This housing joins a drone's motor to its arm and shelters the speed controller between them. Datum: the arm tube's axis under the motor; x outward, z up, in mm.

**Must fit**
- Below: a flat aluminium cover, 2.5 thick, with its top at z = 26.5, a gasket of solid EPDM rubber, 1 thick and squeezed to 0.8, and M3 screws from below at (-52, ±27) and (12, ±27).
- Above: the motor on a face at z = 49, four M4 screws from inside at (±24, ±24), centred by its 28 bore. Phase leads pass a grommet in a 12 hole at (30.5, 0).
- Inside: controller x = -86 to 6, y = ±19, z = 29.5 to 40; its heat spreader reaches z = 46 at x = -57 to -25; capacitors reach z = 52 at x = -86 to -68.
- The turning bell above z = 61 has a radius of 52.

**Must bear** 185 N of lift, 11 N m of motor torque, the controller's heat, mist and rinsing.

12,000 a year.

Heat and motor loads both pass through the roof, so I cast the housing in A380 aluminium. The roof is 3 mm thick and its underside lies at z = 46, where the heat spreader can be bonded to it. The walls are 2.5 mm with 2° of draft. At sharp inside corners a casting tends to crack and its die wears, so those of the cavity, its bosses and the step are rounded by 1 mm. The M4 heads clear these rounds by 0.4 mm, and the phase grommet's rubber flange gives by 0.07 mm where it meets one. The feet of the motor's centring ring and of the cover's stops are rounded by only 0.5 mm, because the motor's bore, whose mouth has a chamfer of just 0.5 mm, and the gasket lie close round them.

The capacitors are taller than the motor's mounting face allows. Behind x = -60 the roof therefore steps up to z = 58, outside the bell's 52 mm radius.

A raised ring of 27.8 mm centres the motor in its bore. At the M4 screws, 34 mm from the axis, 11 N m makes only 81 N each.

Four bosses in the side walls take the M3 threads. Each ends in a stop that stands 0.8 mm below the rim, so the cover is drawn up on metal and the gasket keeps its gap near the screws. At the rear a gasket of solid rubber wouldn't: the cover overhangs the last screws by 39 mm, and solid rubber at about 1 MPa pushes on it with 125 N along the 50 x 2.5 mm end wall. Held at full strength, that push would bend the cover by 125 x 39³ / (3 x 70,000 x 83) = 0.43 mm. It fades as the gasket's squeeze of 0.2 mm is lost, so the cover would settle at 0.43 x 0.2 / (0.43 + 0.2) = 0.14 mm. At most 0.06 mm of squeeze would be left there, less than a cast rim of this length can be out of flat, so rinsing water could get in. The gasket must therefore change before this is made: I ask its designer for closed-cell EPDM foam, 1.5 mm thick, instead of the solid rubber. Squeezed to 0.8 mm, it presses with about 0.15 MPa. The end wall's push falls to 19 N, which bends the cover by only 0.06 mm, and over 0.6 mm of squeeze is left. The housing's stops already give this foam its 0.8 mm gap. The roof's holes are cast; only the threads are drilled and tapped.

CAD program (CadQuery, mm):

```python
"""Controller housing."""

import math
import cadquery as cq

SADDLE_Z = 24
HOUSING_X, HOUSING_WIDTH, HOUSING_CORNER, HOUSING_WALL = (-92, 42), 64, 7, 2.5
COVER_T = 2.5
GASKET_GAP = 0.8  # for closed-cell foam, 1.5 thick when free
COVER_STOP = 5.6
CAST_ROUND, FOOT_ROUND = 1, 0.5  # inside corners; the feet of the motor's ring and the cover's stops have less room
HOUSING_Z, MOTOR_Z, HOUSING_ROOF = SADDLE_Z + COVER_T + GASKET_GAP, 49, 3
STEP_X, STEP_Z = -60, 58
COVER_SCREWS = [(x, y) for x in (-52, 12) for y in (-27, 27)]
MOTOR_SCREWS = [(x, y) for x in (-24, 24) for y in (-24, 24)]  # beside the speed controller
MOTOR_PILOT, MOTOR_PILOT_BORE, MOTOR_PILOT_HEIGHT = 27.8, 23, 1.5
PHASE_HOLE_X = 30.5
PHASE_HOLE = 12
PITCH = {2.5: 0.45, 3: 0.5, 4: 0.7, 5: 0.8, 6: 1}
CLEAR = {2.5: 2.9, 3: 3.4, 4: 4.5, 6: 6.6}
TAP_DRILL = {2.5: 2.05, 3: 2.5, 4: 3.3, 5: 4.2, 6: 5}


def tan(a):
    return math.tan(math.radians(a))


def pegs(points, d, z0, z1, draft):
    """A round boss or core at each of the points, d across at z0, that narrows by its draft toward z1."""
    length = abs(z1 - z0)
    cone = cq.Solid.makeCone(d / 2, d / 2 - length * tan(draft), length, cq.Vector(0, 0, z0), cq.Vector(0, 0, z1 - z0))
    return cq.Workplane("XY").pushPoints(points).eachpoint(lambda loc: cone.moved(loc), True)


def inside_corners(solid, turn=10):
    """The edges at which two faces meet in a notch, and turn by more than so many degrees."""
    corners = []
    for edge in solid.Edges():
        middle = edge.positionAt(0.5)
        normals = [face.normalAt(middle) for face in edge.ancestors(solid, "Face").Faces()]
        if len(normals) == 2:
            a, b = normals
            if math.degrees(a.getAngle(b)) > turn and solid.isInside(middle + (a - b) * 0.01):
                corners.append(edge)
    return sorted(corners, key=lambda edge: [round(v, 2) for v in edge.positionAt(0.5).toTuple()])  # rounds that meet are blended in this order


HOUSING_DRAFT, COVER_BOSS = 2, 8


def housing_plan(inset):
    x0, x1, y, c = HOUSING_X[0] + inset, HOUSING_X[1] - inset, HOUSING_WIDTH / 2 - inset, HOUSING_CORNER - inset * 0.6
    return [(x0 + c, -y), (x1 - c, -y), (x1, c - y), (x1, y - c), (x1 - c, y), (x0 + c, y), (x0, y - c), (x0, c - y)]


def housing_body(inset):
    """The controller housing as a solid, from its rim up, set in from its outer faces."""
    roof, step = MOTOR_Z - inset * HOUSING_ROOF / HOUSING_WALL, STEP_X - inset
    above_roof = (
        cq.Workplane("XZ")
        .polyline([(step - 4, STEP_Z), (step, roof), (HOUSING_X[1], roof), (HOUSING_X[1], STEP_Z)])
        .close()
        .extrude(HOUSING_WIDTH, both=True)
    )
    return (
        cq.Workplane("XY", origin=(0, 0, HOUSING_Z))
        .polyline(housing_plan(inset))
        .close()
        .extrude(STEP_Z - HOUSING_Z - inset, taper=HOUSING_DRAFT)
        .cut(above_roof)
    )


def housing_casting():
    bosses = housing_body(HOUSING_WALL / 2).intersect(
        pegs(COVER_SCREWS, COVER_BOSS - 1, HOUSING_Z, STEP_Z, -HOUSING_DRAFT)
    )
    housing = housing_body(0).cut(housing_body(HOUSING_WALL)).union(bosses).solids()
    housing = housing.newObject(inside_corners(housing.val())).fillet(CAST_ROUND)
    housing = (
        housing
        .union(pegs([(0, 0)], MOTOR_PILOT, MOTOR_Z, MOTOR_Z + MOTOR_PILOT_HEIGHT, HOUSING_DRAFT))  # it enters the motor's 28 bore
        .cut(pegs([(0, 0)], MOTOR_PILOT_BORE, MOTOR_Z + MOTOR_PILOT_HEIGHT, MOTOR_Z, HOUSING_DRAFT))
        # the cover is drawn up against these, which leaves the gasket its gap
        .union(pegs(COVER_SCREWS, COVER_STOP, HOUSING_Z, HOUSING_Z - GASKET_GAP, HOUSING_DRAFT))
    )
    housing = (
        housing.edges("%CIRCLE")
        .filter(lambda e: e.IsClosed() and min(abs(e.Center().z - z) for z in (MOTOR_Z, HOUSING_Z)) < 0.01)
        .fillet(FOOT_ROUND)  # round the ring and the stops
    )
    for points, d in [(MOTOR_SCREWS, CLEAR[4]), ([(PHASE_HOLE_X, 0)], PHASE_HOLE)]:
        housing = housing.cut(pegs(points, d + 0.4, MOTOR_Z - HOUSING_ROOF, MOTOR_Z, 3))
    return housing


def tapped(size, thread):
    """The cutter for a tapped hole that starts at the origin and runs up z."""
    r, depth = TAP_DRILL[size] / 2, thread + 3 * PITCH[size]
    return (
        cq.Workplane("XZ")
        .polyline([(0, -1), (size / 2, -1), (size / 2, thread), (r, thread), (r, depth), (0, depth + r / tan(59))])
        .close()
        .revolve(360, (0, 0, 0), (0, 1, 0))
        .val()
    )


thread_cutter = tapped(3, 6.5)
holes = (
    cq.Workplane("XY", origin=(0, 0, HOUSING_Z - GASKET_GAP))
    .pushPoints(COVER_SCREWS)
    .eachpoint(lambda loc: thread_cutter.moved(loc), True)
)

result = housing_casting().cut(holes)
```
